A camera's turning spindle runs in two bearings, one in a plastic plate and one in a plastic disc 28 mm below it. Three distance pieces hold the disc parallel to the plate; fifteen are needed a year. They stand on a 23.5 mm radius about the spindle, at 85°, 180° and 275° to the belt's run, and an M4 screw through each pulls plate and disc together with about 500 N. Between them turns a belt pulley with flanges of 17.4 mm radius, and the belt's back passes two of them at 16.2 mm from the axis. The place is open to salt spray.

What matters is that all three have the same length. Their triangle is only about 25 mm deep, so one that is 0.05 too long can tilt the lower bearing by 0.11°. Turned tubes are easy to face to one length in one set-up. I choose 316 stainless because it doesn't creep under the screw or rust in spray. The length is 28 and the bore 4.5, to clear the M4 screw. An outside diameter of 8 leaves 2.1 mm to the pulley's flange; at 12 only 0.1 would be left. The end face is then 34 mm², and 500 N presses on the plastic with about 15 MPa, which acetal or similar can bear.

The model, in OpenSCAD:

```openscad
// Pan spacer.

$fn = 96;

clear_4 = 4.5;  // clearance hole
plate_top = 181;
plate_t = 8;
plate_bottom = plate_top - plate_t;
holder_top = 145;
spacer_d = 8;
eps = 0.01;

d = spacer_d;
wall = (spacer_d - clear_4) / 2;
length = plate_bottom - holder_top;

difference() {
    cylinder(d = d, h = length);
    translate([0, 0, -eps])
        cylinder(d = d - 2 * wall, h = length + 2 * eps);
}
```
